This compound gear is the last intermediate step in a hobby servo's train. It turns loosely on a fixed steel pin of 1.5 mm. Heights in mm from the gear below, on which it rests. The output wheel, acetal, is 11.4 away, z 0 to 4.3: 30 teeth, module 0.55, 27.5°, shift -0.34, ø17.1; this gear drives it at 2.5:1 with 0.04 backlash. Its hub, ø7.4, continues up to z 8.3. On the opposite side, 9.0 away, an acetal pinion drives this gear at 3.5:1: 8 teeth, module 0.5, 25°, shift +0.43, ø5.32, z 2.2 to 7.9, backlash 0.05. Under that pinion is a ø9.4 drum, up to z 2.2. The case's pin boss, ø3.6, hangs down to z 6.9 and limits end play to 0.2; the ceiling is at 8.7. Torque at stall is 0.17 N m. Yearly need: 200,000.

The output mesh lies low and the input mesh high, so the 12-tooth pinion hangs below the 28-tooth wheel. The pinion is 4.8 mm long and covers the output wheel's whole face. The wheel starts at 4.8 mm, 0.5 mm above the output wheel, and is 3.1 mm thick.

The small pinion passes 170 / 3.26 = 52 N, the highest tooth force on this pin. PA6 with 30 % glass is stronger than the acetal of both mates, so this gear can have the thinner tooth roots: the wheel is shifted by -0.54 and the pinion not at all, which leaves thickness to the mates.

The wheel is 14.8 mm across and clears the output hub by 0.3 mm. A dish 1.2 mm deep in its top takes in the case's pin boss, which leaves the pin a longer socket and gives 0.2 mm of end play. The bore has 0.05 mm of play on the pin. Three pin gates sit in wells in the dish's floor, clear of the boss.

The model, in CadQuery:

```python
"""Gear 3."""

import math
import cadquery as cq

OUTPUT_CENTRES, PIN_CENTRES = 11.4, 9.0
INNER_R = 0.4
LEAD_IN = 0.3
PIN_D = 1.5
PIN_RUN = 0.05


class Stage:
    def __init__(self, module, angle, pinion, wheel, centres, shift, backlash, pinion_d, wheel_d):
        self.module, self.angle = module, angle
        self.pinion, self.wheel = pinion, wheel
        self.centres, self.shift, self.backlash = centres, shift, backlash
        self.pinion_d, self.wheel_d = pinion_d, wheel_d


STAGE_3 = Stage(0.5, 25, 8, 28, PIN_CENTRES, 0.43, 0.05, 5.32, 14.8)
STAGE_4 = Stage(0.55, 27.5, 12, 30, OUTPUT_CENTRES, 0.0, 0.04, 7.76, 17.1)
TIP_CLEARANCE = 0.25                                # in modules
GEAR_GAP = 0.5
OUTPUT_FACE = 4.3
GEAR_3_FACE = 3.1
GEAR_3_H = OUTPUT_FACE + GEAR_GAP + GEAR_3_FACE
GEAR_3_DISH_D, GEAR_3_DISH = 9.4, 1.2               # the long pin's upper boss reaches into it
GATES, WELL_D, WELL_DEPTH = 3, 1.6, 0.3             # wells keep the scars of the pin gates under the running faces
GEAR_3_GATE_R = 3.0


def polar(r, angle):
    return r * math.cos(angle), r * math.sin(angle)


def involute(angle):
    return math.tan(angle) - angle


def teeth(z, stage, count, shift, tip_d, mate_d, turn):
    """An involute spur gear's outline, with a tooth on +x before it is turned by turn pitches."""
    module, alpha, pitch = stage.module, math.radians(stage.angle), 2 * math.pi / count
    base = module * count / 2 * math.cos(alpha)
    tip, root = tip_d / 2, stage.centres - mate_d / 2 - TIP_CLEARANCE * module
    half = lambda r: (math.pi / 2 + 2 * shift * math.tan(alpha)) / count + involute(alpha) - involute(math.acos(min(base / r, 1)))
    foot = root + 0.2 * module                      # the rounded root runs into the flank here
    start = max(base, foot)
    radii = [start + (tip - start) * (k / 4) ** 1.5 for k in range(5)]
    flank = [(r, half(r)) for r in radii]
    if base > foot:
        flank = [(foot, half(base)), *flank[1:]]
    plan = cq.Workplane("XY", origin=(0, 0, z)).moveTo(*polar(foot, turn * pitch - flank[0][1]))
    for k in range(count):
        mid = (k + turn) * pitch
        rise, fall = [polar(r, mid - a) for r, a in flank], [polar(r, mid + a) for r, a in flank]
        plan = (
            plan.spline(rise[1:], includeCurrent=True)
            .threePointArc(polar(tip, mid), fall[-1])
            .spline(fall[-2::-1], includeCurrent=True)
            .threePointArc(polar(root, mid + pitch / 2), polar(foot, mid + pitch - flank[0][1]))
        )
    return plan.close()


def wheel(z, stage):
    """Its shift is what leaves the stage's backlash at the stage's centres."""
    alpha, both = math.radians(stage.angle), stage.pinion + stage.wheel
    working = math.acos(stage.module * both / 2 * math.cos(alpha) / stage.centres)
    shifts = both * (involute(working) - involute(alpha) - stage.backlash / (2 * stage.centres)) / (2 * math.tan(alpha))
    return teeth(z, stage, stage.wheel, shifts - stage.shift, stage.wheel_d, stage.pinion_d, 0)


def pinion(z, stage, turn):
    return teeth(z, stage, stage.pinion, stage.shift, stage.pinion_d, stage.wheel_d, turn)


def pocket(z, d, depth, angle):
    """A round pocket sunk from z, with sides that lean in by angle."""
    floor_r = d / 2 - depth * math.tan(math.radians(angle))
    return cq.Solid.makeCone(d / 2, floor_r, depth, cq.Vector(0, 0, z), cq.Vector(0, 0, -1))


def gate_wells(z, r):
    """The wells of a ring of pin gates, sunk from the face at z."""
    well = pocket(z, WELL_D, WELL_DEPTH, 30)
    return cq.Workplane("XY").polarArray(r, 180, 360, GATES).eachpoint(lambda loc: well.moved(loc))


def lead_in(d, size=LEAD_IN):
    """The chamfer at the mouth of a hole of diameter d, which runs up from z = 0."""
    return cq.Workplane(obj=cq.Solid.makeCone(d / 2 + size, d / 2 - 0.05, size + 0.05))


def make_gear_3():
    under = GEAR_3_H - GEAR_3_FACE
    dish = cq.Workplane(obj=pocket(GEAR_3_H, GEAR_3_DISH_D, GEAR_3_DISH, 10)).faces("<Z").edges().fillet(INNER_R)
    bore = cq.Workplane("XY").circle((PIN_D + PIN_RUN) / 2).extrude(GEAR_3_H)
    return (
        pinion(0, STAGE_4, 0.5).extrude(under)
        .union(wheel(under, STAGE_3).extrude(GEAR_3_FACE))
        .cut(dish)
        .cut(bore)
        .cut(lead_in(PIN_D + PIN_RUN))
        .cut(gate_wells(GEAR_3_H - GEAR_3_DISH, GEAR_3_GATE_R))
    )


result = make_gear_3()
```
